Cleaners fill a robot's disinfectant tank from above, with electrics all round. This removable cover closes the opening over the tank and must catch what they spill. Origin: the robot's vertical axis, on the top face of the band round the opening.

- Opening: 256 x 212, corner radius 18. All of it must be free once the cover is off.
- M4 threads under the band at (±110, ±118).
- Filler neck: 48 outside, at (-84, -28), open end 26 below the band's top.
- Air intake pipe: 48 outside, at (0, -51), passing up to 4 above.
- Both pipes belong to the tank, which may stand 5 higher or lower and 1.5 aside. Bought rubber sleeves for a 48 pipe in a 56 hole, in 2 mm sheet, take that up.
- The closed lid lies 6 above the band.
- Contents: water-based disinfectant.
- One per robot, 150 a year.

Spilt liquid should end in the tank, so the cover is a shallow pan with the filler at its floor. It holds about 1 L, enough for a badly aimed jug. The floor is flat and the sleeves' collars stand 1 mm above it, so about 40 mL stays behind, to be wiped up before the cover is lifted.

Polypropylene stands the disinfectant, and at 150 a year I vacuum form it from 2 mm sheet, over a male tool. The floor touches the tool first and keeps nearly the 2 mm that the sleeves ask for; the walls, drawn at 2 mm, come out thinner. In a female tool floor and walls would average about 1.5 mm, and the sleeves would sit loose. The pan is 246 x 202 at its mouth and 22 deep, with 8 degrees of draft, and drops into the opening with 3 mm to spare round its walls.

Two 56 mm ports are routed in the floor for the sleeves, which let the tank sit where it likes.

The flange, 272 x 252, rests on the band and reaches past the screws at ±118. Its four 5 mm holes leave 1 mm for M4. Flange and button heads together rise 4.2 mm, under the lid's 6.

The model, in FreeCAD:

```python
"""Service hatch. A funnel, sealed on filler neck and air intake: what is spilt runs into the tank, but for about 40 mL that stays on the floor. z = 0 is the pan's floor inside, 20 below the band's top face."""

import math
import FreeCAD as App
import Part
from FreeCAD import Vector

SIDES = (1, -1)
CLEAR = {3: 3.4, 4: 4.5, 5: 5.5, 6: 6.6}


def corners(x, y):
    return [(s * x, t * y) for t in (-1, 1) for s in SIDES]


HATCH = (272, 252)
HATCH_T = 2
HATCH_SCREWS = corners(110, 118)
FUNNEL = (246, 202, 13)
FUNNEL_H = 22
FUNNEL_DRAFT = 8
FUNNEL_PORT = 56
MIST_FAN = (0, -51)
FILLER = (-84, -28)


def rods(d, spots, z0, z1):
    return [Part.makeCylinder(d / 2, z1 - z0, Vector(x, y, z0)) for x, y in spots]


def rounded(size, grow, z):
    """A rectangle of a width and a height, with their radius, at height z."""
    w, h, r = size[0] / 2 + grow, size[1] / 2 + grow, size[2] + grow
    x, y = w - r, h - r
    up = Vector(0, 0, 1)
    return Part.Wire([
        Part.makeCircle(r, Vector(x, y, z), up, 0, 90),
        Part.makeLine(Vector(x, h, z), Vector(-x, h, z)),
        Part.makeCircle(r, Vector(-x, y, z), up, 90, 180),
        Part.makeLine(Vector(-w, y, z), Vector(-w, -y, z)),
        Part.makeCircle(r, Vector(-x, -y, z), up, 180, 270),
        Part.makeLine(Vector(-x, -h, z), Vector(x, -h, z)),
        Part.makeCircle(r, Vector(x, -y, z), up, 270, 360),
        Part.makeLine(Vector(w, -y, z), Vector(w, y, z)),
    ])


def hatch_body(grow, reach):
    return pan(FUNNEL, FUNNEL_H, FUNNEL_DRAFT, HATCH_T, grow, reach)


def dish(size, depth, draft, radius, grow=0):
    """A drafted pan with a rounded foot: size is its mouth at z = depth, and its floor lies at z = -grow."""
    lean = math.tan(math.radians(draft))
    body = Part.makeLoft([rounded(size, grow - (depth - z) * lean, z) for z in (-grow, depth)], True, True)
    foot = [e for e in body.Edges if abs(e.CenterOfMass.z + grow) < 0.01]
    return body.makeFillet(radius + grow, foot)


def pan(size, depth, draft, t, grow, reach):
    """A dish of wall t with its flange, grown outward from its wetted face."""
    flange = Part.makeBox(reach[0], reach[1], 10 + grow, Vector(-reach[0] / 2, -reach[1] / 2, depth - grow))
    body = dish(size, depth, draft, 5, grow).fuse(flange).removeSplitter()
    under_flange = [e for e in body.Edges if all(abs(v.Z - (depth - grow)) < 0.01 for v in e.Vertexes)]
    root = [e for e in under_flange
            if abs(e.CenterOfMass.x) < size[0] / 2 + t + 1 and abs(e.CenterOfMass.y) < size[1] / 2 + t + 1]
    return body.makeFillet(2 * t - grow, root)


part = hatch_body(HATCH_T, HATCH)
part = part.cut(hatch_body(0, (320, 320)))
part = part.cut(rods(FUNNEL_PORT, [FILLER, MIST_FAN], -5, 1))
part = part.cut(rods(CLEAR[4] + 0.5, HATCH_SCREWS, FUNNEL_H - 5, FUNNEL_H))

result = part.removeSplitter()
Part.show(result)
```
